A servo motor's receptacles stand off its side, and this piece makes the room behind them where up to 15 leads are soldered. Two go on each motor, 2,000 a year.

From the centre of the motor's flat seat:

- Seat: a 9 mm lead hole 3 mm toward the motor's rear, and two M3 threads 7.5 mm to either side. A gasket lies between.
- Receptacle, MIL-DTL-26482 shell size 14: flange 28.5 mm square, four M2.5 screws on a 23 mm square. Its back is 17.2 mm across and reaches 5 mm in, with 3 mm of solder cups behind that.
- A neighbouring plate begins 14.75 mm from the centre on one side.
- Height at most 30 mm.
- The receptacle's shell and an M3 earth terminal must be bonded to this piece.
- IP54; takes the push and pull of a cable plug.

The receptacle's flange sets the outline: 28.5 mm square, which leaves 0.5 mm to the neighbouring plate. I mill the block from 6061-T6 square bar, because the shape is a plain box with holes from one end.

It is 23 mm high with a 21 mm pocket and a 5 mm floor. Behind the solder cups about 10 mm stay free for the leads to bend. The two M3 holding screws go through the floor inside the pocket, so the receptacle hides their heads and seals them in. The pocket's side wall is 3.75 mm at its thinnest.

The lead hole lines up with the one in the motor. Opposite it, 6.8 mm off centre, is an M3 thread for the earth terminal. The block is powder coated, but the pocket's floor and the threads are masked, so terminal and receptacle screws meet bare metal.

The model, in CadQuery:

```python
"""Large connector block."""

import cadquery as cq

PITCH = {2.5: 0.45, 3: 0.5, 4: 0.7}
CLEARANCE = {2.5: 2.7, 3: 3.3, 4: 4.5}
SHELL_14 = (28.5, 23, 22.2)  # flange, hole spacing, shell
BLOCK_L, BLOCK_R = 23, 2.5
BLOCK_POCKET, BLOCK_FLOOR, BLOCK_TAP, BLOCK_SCREW_Y = 21, 5, 7, 7.5
BOND_XY = (-6.8, 0)  # the large blocks' own earth screw, on a seat that is left bare
LEAD_HOLE, LEAD_DROP = 9, 3  # the leads pass a little behind the block's middle


def corners(x, y):
    """Four places, mirrored about both axes."""
    return [(x, y), (-x, y), (-x, -y), (x, -y)]


BLOCK_SCREWS = [(0, BLOCK_SCREW_Y), (0, -BLOCK_SCREW_Y)]
LEAD_XY = (LEAD_DROP, 0)


def tap_drill_depth(size, depth):
    return depth + 3 * PITCH[size]


def tapped_hole(places, size, depth):
    """A blind thread, with its deeper core hole, at each current place."""
    return places.cboreHole(size - PITCH[size], size, depth, tap_drill_depth(size, depth))


shell = SHELL_14

width, spacing, _ = shell
block = (
    cq.Workplane("XY")
    .rect(width, width)
    .extrude(BLOCK_L)
    .edges("|Z")
    .fillet(BLOCK_R)
    .faces(">Z")
    .workplane()
    .hole(BLOCK_POCKET, BLOCK_L - BLOCK_FLOOR)
)
block = (
    block.faces(">Z")
    .workplane(offset=BLOCK_FLOOR - BLOCK_L)
    .pushPoints([LEAD_XY])
    .hole(LEAD_HOLE, BLOCK_FLOOR)
    .pushPoints(BLOCK_SCREWS)
    .hole(CLEARANCE[3], BLOCK_FLOOR)
    .pushPoints([BOND_XY])
    .hole(3, BLOCK_FLOOR)
)
block = tapped_hole(
    block.faces(">Z").workplane(origin=(0, 0, BLOCK_L)).pushPoints(corners(spacing / 2, spacing / 2)),
    2.5,
    BLOCK_TAP,
)

result = block
```
